Design the moving rod of an electric actuator. It passes push and pull from the piston to the user's fitting, and the drive screw lies inside it. Positions run from its front end.
- Front: a socket with an M22 x 1 male spigot, 10 mm long, seats at 0.
- Rear: the piston has the same spigot and seats at 387 mm.
- Outside: a bronze bush of 25.03 mm bore, and a rubber seal for 25 mm rods.
- Inside: a plastic ring of 19.6 mm diameter on the tip of the turning screw. From stop to stop it runs from 13.6 to 373.4 mm.
- Force 1,740 N at peak either way, speed 300 mm/s.
- The outside is exposed to hall air and dust when extended.
- 3,000 a year.

Precision tube of 25 x 2.5 mm in 304 stainless already has the right bore: 20 mm leaves the tip ring 0.4 mm of play, and nothing has to be bored over 387 mm. The ends are bored and threaded, then the outside is ground to 24.94 mm. Hard chrome, 0.02 mm thick, brings it to 24.98 mm, which runs in the bush with 0.05 mm of play and gives the seal a hard track that dust doesn't score easily.

Each M22 x 1 thread is 11 mm deep. Its 21 mm core runs on to 12.5 mm and ends in a chamfer at 13 mm, just before the ring's track begins.

The threads leave the thinnest section. From 22 to 24.94 mm diameter that is 108 mm², so the peak force gives 16 MPa.

The part in CadQuery (millimetres):

```python
"""Rod."""

import cadquery as cq

STROKE = 350
OVERTRAVEL = 2  # at each end, up to the bumper
LEAD_IN = 0.5
EDGE = 0.3
FINE_PITCH = 1
COVER_AT, COVER_LENGTH = 4.5, 25.5
BUMPER_THICK = 4
RECESS_DEPTH = 3
ROD_D = 24.94  # 25 f7 over 0.02 of chrome
ROD_BORE = 20  # precision tube 25 x 2.5, drawn over a plug to within 0.15 and ground to h8 outside
ROD_THREAD, ROD_THREAD_DEPTH, ROD_CORE_DEPTH = 22, 11, 12.5  # the core of each thread is bored
SOCKET_OUT = 18.5
SOCKET_LENGTH = 14.5
FRONT_SEAT_DEPTH = COVER_AT + COVER_LENGTH
FRONT_STOP = FRONT_SEAT_DEPTH - RECESS_DEPTH + BUMPER_THICK
PISTON_AT = FRONT_STOP + STROKE + OVERTRAVEL
ROD_AT = SOCKET_LENGTH - SOCKET_OUT
ROD_LENGTH = PISTON_AT - ROD_AT


def half_section(outside, bore=None):
    """The sketch of a turned piece, from its outline and its bore, both in rising z."""
    inside = bore or [(0, outside[0][1]), (0, outside[-1][1])]
    points = [(d / 2, z) for d, z in inside[:1] + outside + inside[:0:-1]]
    return cq.Workplane("XZ").polyline(points).close()


def barrel(d, start, end, first=LEAD_IN, last=LEAD_IN):
    """A plain outside diameter with a chamfer at either end."""
    return [(d - 2 * first, start)] * bool(first) + [(d, start + first), (d, end - last)] + [(d - 2 * last, end)] * bool(last)


def bored(d, start, end, first=LEAD_IN, last=LEAD_IN):
    """A plain bore with a chamfer at either mouth."""
    return [(d + 2 * first, start)] * bool(first) + [(d, start + first), (d, end - last)] + [(d + 2 * last, end)] * bool(last)


ROD_OUTSIDE = barrel(ROD_D, 0, ROD_LENGTH, EDGE, EDGE)
ROD_CORE = ROD_THREAD - FINE_PITCH
ROD_MOUTH = [*bored(ROD_THREAD, 0, ROD_THREAD_DEPTH, EDGE, 0), *bored(ROD_CORE, ROD_THREAD_DEPTH, ROD_CORE_DEPTH, 0, 0), (ROD_BORE, ROD_CORE_DEPTH + LEAD_IN)]
ROD_INSIDE = [*ROD_MOUTH, *[(d, ROD_LENGTH - z) for d, z in ROD_MOUTH[::-1]]]

rod = half_section(ROD_OUTSIDE, ROD_INSIDE).revolve(360, (0, 0, 0), (0, 1, 0))

result = rod
```
